- Upright wall in the trunk of a small humanoid robot; it carries a PC board on its back and a controller on its front.
- Datum: centreline x = 0, floor's upper face z = 0, y rearward from the hip axis.
- Floor: M3 clearance holes at x ±16, y 46.5. Top plate: underside at z 119, holes at x ±7, y 46.5.
- PC (130 g): front face at y 47, M3 holes at x ±45, z 13 and 99. Two headers, 5 deep, on that face at x −11 and −21, z 80, are plugged from the front.
- Controller: rear face at y 36.5, M3 holes at x −53 and −15, z 17 and 67.
- Leads cross the floor at x ±24 to ±34, 3.5 high, and pass rearward above z 104 to openings at x ±28.5.
- Trunk sides: inside at x ±64, leaning in 15° above z 73.
- Battery socket with its bracket, in front of the wall: x 34 to 39, z 27 to 67, reaching back to y 42.
- It goes in from behind with its boards on. The robot falls several times a match.
- 20 a year.

Two boards back to back need one flat web and a foot at each end, so this is a 1.5 mm 5052 sheet, laser-cut and folded twice. The web lies at y 41 to 42.5, which leaves 4.5 mm behind each board. Press-in standoffs sit in 4.2 mm holes, so no loose nuts are needed between the boards.

The outline follows the leads. It is only 44 wide up to z 8, so the floor leads pass on both sides. Then it widens to 116, which leaves 5 mm outside the controller's outer holes. Above z 104 a neck 26 wide leaves both ways to the top openings free.

The upper window, 72 × 22, takes the PC's headers and their plugs. The window at x −1 to 49 lets in the battery's socket, which reaches 1 mm into the web's plane and has 1 mm of room above it. The third window saves weight.

Both feet point rearward, and the screws enter from outside the trunk. The four holes in the feet are M3 threads, drawn 3 mm wide, but drilled 2.5 mm and tapped after folding. Press-in nuts would not fit here: a nut 6.3 wide needs 3.15 mm of flat from its centre, and the bend begins 2.5 mm away. Three threads in 1.5 mm of 5052 hold over 1 kN; the wall with its boards, about 0.2 kg, pulls with 200 N even at 100 g. The wall is 118.9 high, 0.1 less than its space, so it slides in.

CAD program (build123d, mm):

```python
"""Bulkhead. Slides in from behind between floor and top; the controller sits on its front and the host on its back."""

import math
from build123d import *

THIN = 1.5
M3 = 3  # threads in the feet, drawn at their outside diameter: drill 2.5 and tap after folding
CLINCH_HOLE = 4.2
FORK_PLAY = 0.1  # between the upper foot and the top plate; the screws close it
TRUNK_KINK = 73
TRUNK_HIGH = 119
WAY_HIGH = 8
WALL_Y = 41
WALL_HALF = 50
WALL_SHOULDER = 104
WALL_FOOT = 22
WALL_NECK = 13
WALL_FLANGE = 9.5
WALL_SCREW_Y, WALL_SCREW_X = 46.5, (16, 7)
WALL_WINDOWS = [(0, 85, 72, 22), (-33, 42, 30, 38), (24, 45, 50, 46)]
HOST_Z = 56
HOST_HOLES = [(x, z) for x in (-45, 45) for z in (-43, 43)]
CONTROL, CONTROL_AT, BOARD_INSET = (46, 58), (-34, 42), 4


def outline(*corners):
    """A face through the corners (x, y) or (x, y, radius)."""
    spots = [Vector(c[0], c[1]) for c in corners]
    arcs = []
    for k, (corner, spot) in enumerate(zip(corners, spots)):
        if len(corner) == 2:
            arcs.append([spot])
            continue
        back, ahead = (spots[k - 1] - spot).normalized(), (spots[(k + 1) % len(spots)] - spot).normalized()
        half, r = math.radians(back.get_angle(ahead)) / 2, corner[2]
        middle = spot + (back + ahead).normalized() * (r / math.sin(half) - r)
        arcs.append([spot + back * (r / math.tan(half)), middle, spot + ahead * (r / math.tan(half))])
    edges = []
    for arc, following in zip(arcs, arcs[1:] + arcs[:1]):
        if len(arc) == 3:
            edges.append(Edge.make_three_point_arc(*arc))
        if (arc[-1] - following[0]).length > 1e-6:
            edges.append(Edge.make_line(arc[-1], following[0]))
    return upward(Face(Wire(edges)))


def upward(face):
    return face if face.normal_at().Z > 0 else -face


def both_sides(*half):
    """Corners with their mirror images across the second axis."""
    return [*half, *((-c[0], *c[1:]) for c in reversed(half) if c[0])]


def window(x, y, wide, high, r=2):
    return outline(*((x + u * wide / 2, y + v * high / 2, r) for u, v in ((-1, -1), (1, -1), (1, 1), (-1, 1))))


def wall(plane, face, t):
    """A flat of sheet; the plane is its outer face."""
    extrude(plane * face, t, dir=-plane.z_dir)


def cut_out(plane, faces, t):
    for face in faces:
        extrude(plane * face, t, dir=-plane.z_dir, mode=Mode.SUBTRACT)


def bend(plane, a, b, angle, t, r=None):
    """Folds the edge a-b of a flat away from its outer face; the flat lies to the left of a-b.
    Gives the outer face of the next flat, with x along the edge from b toward a, 0 at a, and y on from the end of the bend."""
    a, b = plane.from_local_coords(a), plane.from_local_coords(b)
    along, inward = (b - a).normalized(), -plane.z_dir
    axis = Axis(a + inward * (t + (r or t)), along)
    revolve(Face(Wire.make_polygon([a, b, b + inward * t, a + inward * t])), axis, angle)
    normal = plane.z_dir.rotate(Axis((0, 0, 0), along), angle)
    return Plane(axis.position + normal * (t + (r or t)), -along, normal)


def holes(plane, spots, d, deep, sunk=None):
    with Locations(plane), Locations(*spots):
        if sunk:
            CounterSinkHole(d / 2, sunk / 2, deep, 90)
        else:
            Hole(d / 2, deep)


def front_plane(y):
    """Looks toward -y; sketched in x and z."""
    return Plane.XZ.offset(-y)


def board_holes(size):
    return [(u * (size[0] / 2 - BOARD_INSET), v * (size[1] / 2 - BOARD_INSET)) for u in (-1, 1) for v in (-1, 1)]


WALL_FOOT_HOLES, WALL_HEAD_HOLES = ([(-x, WALL_SCREW_Y), (x, WALL_SCREW_Y)] for x in WALL_SCREW_X)
FRONT_STANDOFFS = [(CONTROL_AT[0] + x, CONTROL_AT[1] + z) for x, z in board_holes(CONTROL)]
WALL_TOP = TRUNK_HIGH - FORK_PLAY
REAR_STANDOFFS = [(x, HOST_Z + z) for x, z in HOST_HOLES]

front, low, high, flange = front_plane(WALL_Y), 2 * THIN, WALL_TOP - 2 * THIN, WALL_FLANGE - 2 * THIN
wide = 5 - min(x for x, _ in FRONT_STANDOFFS)
with BuildPart() as part:
    wall(front, outline(*both_sides((WALL_FOOT, low), (WALL_FOOT, WAY_HIGH, 2), (wide, WAY_HIGH, 3), (wide, TRUNK_KINK, 6), (WALL_HALF, WALL_SHOULDER, 4), (WALL_NECK, WALL_SHOULDER, 4), (WALL_NECK, high))), THIN)
    cut_out(front, [window(*opening, 5) for opening in WALL_WINDOWS], THIN)
    holes(front, FRONT_STANDOFFS + REAR_STANDOFFS, CLINCH_HOLE, THIN)
    for half, z, s in ((WALL_FOOT, low, 1), (WALL_NECK, high, -1)):
        foot = bend(front, (-s * half, z), (s * half, z), 90, THIN)
        wall(foot, outline((0, 0), (0, flange, 2), (-2 * half, flange, 2), (-2 * half, 0)), THIN)
    holes(Plane.XY, WALL_FOOT_HOLES, M3, THIN)
    holes(Plane.XY.offset(WALL_TOP), WALL_HEAD_HOLES, M3, THIN)

result = part.part
```
